The tilting camera head of a small quadcopter is a shell open in front. This part closes it and holds the camera. Datum: the tilt axis in the head's middle; x sideways, z up, distances ahead of the axis positive, in mm.

- Shell: opening 18.6 x 14.0 with corners of 2.1 radius, front rim at +7.1.
- The shell's two screw seats end at -2.5, at (x, z) = (7.2, -4) and (-7.2, 4). The 1.4 tapping screws come from behind and reach 3.8 past them.
- Camera module: 8.5 square and 4 deep, front shoulder at +5.6, with a 9.4 square board behind it. Its lens barrel, 7.8 across, passes forward to +6.7.
- The lens must look straight ahead and must not be the first thing to touch a wall.
- No screws visible from the front.
- 200,000 a year.

I make the face a plate of 1 mm, injection moulded in ABS, 18.3 x 13.7 mm, so that it drops into the opening with a little over 0.1 mm all round. Its front is at +6.6, half a millimetre behind the shell's rim, and the rim meets a flat wall before plate or lens does.

Behind the plate stands a square collar, 8.6 mm inside and 2.5 mm deep. It squares the module up and gives glue a surface, and it ends 1.5 mm before the module's wider board. The lens barrel passes a hole of 7.95 mm.

To keep the front clean, two bosses run 8.1 mm back to the shell's screw seats and take the screws from behind. They stand at opposite corners, where they clear the collar and pull the plate down evenly. Everything points backwards, so a plain two-part mould makes it.

The collar's wall is only 0.6 mm, which makes it 9.8 mm outside and leaves 0.65 mm between it and each boss. A wall of 1.05 mm would leave 0.2 mm, and a blade of steel that thin and 2.5 mm high would soon break in the mould.

The bosses' bores run on to the plate's back, 8.1 mm deep. For the screws 4.6 mm would do, but the bosses would then be solid, 3.3 mm thick, over the last 3.5 mm before the plate, and would leave two sink marks on its front. Round the bores their walls are still 1.1 mm thick, so I give the front a fine texture, which hides what sink is left.

CAD program (CadQuery, mm):

```python
"""Camera face. The origin lies on the tilt axis, and ahead is -y: +7.1 in the brief is y = -7.1 here."""

import cadquery as cq

DRAFT = 1.0
FINE_DRAFT = 0.6  # bosses
PILOT = 1.1
BOSS = 3.2
HEAD_WIDTH = 21
HEAD_HEIGHT = 16.4
HEAD_CORNER = 3.3
HEAD_FRONT = -7.1
HEAD_WALL = 1
FACE_RECESS = 0.5
LENS_D = 7.8
MODULE_SQUARE = 8.5
HEAD_SCREWS, HEAD_JOINT = [(7.2, -4), (-7.2, 4)], 2.5

FACE_FRONT = -HEAD_FRONT - FACE_RECESS
FACE_BACK = FACE_FRONT - HEAD_WALL


def head_section(distance=0):
    return (
        cq.Sketch()
        .rect(HEAD_WIDTH - 2 * distance, HEAD_HEIGHT - 2 * distance)
        .vertices()
        .fillet(HEAD_CORNER - distance)
    )


def ahead():
    """The back of the plate, sketched in (x, z), extruded along -y."""
    return cq.Workplane("XZ", origin=(0, -FACE_BACK, 0))


def inward():
    """The back of the plate, sketched in (z, x), extruded along +y."""
    return cq.Workplane("ZX", origin=(0, -FACE_BACK, 0))


screws = [(z, x) for x, z in HEAD_SCREWS]

# Plate; a fine texture on its front hides what sink the bosses leave
face = ahead().placeSketch(head_section(HEAD_WALL + 0.33)).extrude(HEAD_WALL, taper=DRAFT)

# Pocket for the module and two bosses
face = (
    face
    .union(inward().rect(MODULE_SQUARE + 1.3, MODULE_SQUARE + 1.3).extrude(2.5, taper=DRAFT))  # leaves the mould 0.65 of steel beside each boss
    .cut(inward().rect(MODULE_SQUARE + 0.1, MODULE_SQUARE + 0.1).extrude(2.5))
    .union(inward().pushPoints(screws).circle((BOSS + 0.1) / 2).extrude(FACE_BACK + HEAD_JOINT, taper=FINE_DRAFT))
    .cut(inward().pushPoints(screws).circle(PILOT / 2).extrude(FACE_BACK + HEAD_JOINT))  # on to the plate, against sink marks
    .cut(ahead().circle((LENS_D + 0.15) / 2).extrude(HEAD_WALL))
)

result = face
```
